- Ends the turn of a robot's waist. It hangs on the turning part, and a fixed block pushes it aside until it is stopped.
- Datum: the pivot's axis, 2° off level, where it leaves a flat boss.
- Pivot: shoulder screw, 20 mm, with 40.3 mm under its head.
- Block: 36 mm wide, 184 to 242 mm below the pivot. Its face is 12 mm behind the boss's plane, and the seat it stands on 31 mm. The turning part's lower edge is 177 mm below the pivot.
- Stops: a rib on each side, its flank leaning 14° and 34 mm from the pivot's axis, 120 to 172 mm below it. Polyurethane buffers, 40 mm across and 16 mm high with M8 studs, go between.
- Load: 45 kN from the block.
- Replaceable from outside after a crash.
- 100 a year.

The block lies behind the boss's plane, so the lever is a straight bar with a toe at its foot. The toe reaches 27 mm in, which overlaps the block by 15 mm and clears its seat by 4 mm. Its top is 194 mm below the pivot, under the turning part's edge.

The width follows from the ribs: 2 × (34 − 16) = 36 mm. The 40 mm depth leaves 0.3 mm of play on the screw. At 14° the toe has moved 203 × sin 14° = 49 mm, more than the two half widths, so the waist passes its half turn before it stops.

The buffers sit 146 mm down, close to the toe. The bar then bends with 45 kN × 57 mm. Across the M8 holes the modulus is 6,900 mm³, which gives 370 MPa, and the offset toe twists the bar with about 160 MPa of shear. That asks for 42CrMo4, milled from bar. One screw releases the lever.

CAD program (FreeCAD, mm):

```python
"""Stop lever. Its toe reaches in under the turning part's edge. After a crash at speed it is changed, with the stop block.
x runs outward from the face that lies against the boss, y up and z across the bar; the pivot's axis lies at y = 0, z = 18."""

import math
import FreeCAD as App
import Part
from FreeCAD import Vector

UP = Vector(0, 0, 1)
DOWN = Vector(0, 0, -1)
EAST = Vector(1, 0, 0)
PITCH = {3: 0.5, 4: 0.7, 5: 0.8, 6: 1, 8: 1.25, 10: 1.5, 12: 1.75, 16: 2, 20: 2.5}
TAP_DRILL = {3: 2.5, 4: 3.3, 5: 4.2, 6: 5, 8: 6.8, 10: 8.5, 12: 10.2, 16: 14, 20: 17.5}


def drill(spot, out, d, depth):
    """A drilled hole that opens toward `out`."""
    return Part.makeCylinder(d / 2, depth, spot, out * -1)


def tapped(spot, out, size, thread):
    return [drill(spot, out, size, thread),
            drill(spot, out, TAP_DRILL[size], thread + math.ceil(3 * PITCH[size]))]


LEVER_W, LEVER_T, LEVER_HEAD, LEVER_L, LEVER_TOE, LEVER_BUFFER = 36, 40, 22, 212, (27, 18), 146
LEVER_PIN = (20, 16, 22)
BUFFER_STUD = 12


def outline(corners):
    """A polygon; a corner's third number is its radius, or with a minus its bevel."""
    points = [Vector(c[0], c[1], 0) for c in corners]
    bends = []
    for i, corner in enumerate(points):
        size = corners[i][2] if len(corners[i]) > 2 else 0
        before = (points[i - 1] - corner).normalize()
        after = (points[(i + 1) % len(points)] - corner).normalize()
        trim, middle = abs(size), None
        if size > 0:
            half = before.getAngle(after) / 2
            trim = size / math.tan(half)
            middle = corner + (before + after).normalize() * (size / math.sin(half) - size)
        bends.append((corner + before * trim, middle, corner + after * trim))

    edges = []
    for i, (start, middle, end) in enumerate(bends):
        edges.append(Part.LineSegment(bends[i - 1][2], start).toShape())
        if middle is not None:
            edges.append(Part.Arc(start, middle, end).toShape())
        elif start.distanceToPoint(end) > 1e-6:
            edges.append(Part.LineSegment(start, end).toShape())
    return Part.Face(Part.Wire(edges))


LEVER_HOLES = [drill(Vector(LEVER_T, 0, LEVER_W / 2), EAST, LEVER_PIN[0], LEVER_T)]
for z, out in ((LEVER_W, UP), (0, DOWN)):
    LEVER_HOLES += tapped(Vector(LEVER_T / 2, -LEVER_BUFFER, z), out, 8, BUFFER_STUD + 2)

reach, height = LEVER_TOE
corners = [(0, LEVER_HEAD, 3), (LEVER_T, LEVER_HEAD, 3), (LEVER_T, -LEVER_L, -16), (-reach, -LEVER_L), (-reach, height - LEVER_L, 3), (0, height - LEVER_L, 8)]

result = outline(corners).extrude(UP * LEVER_W)
for hole in LEVER_HOLES:
    result = result.cut(hole)

Part.show(result)
```
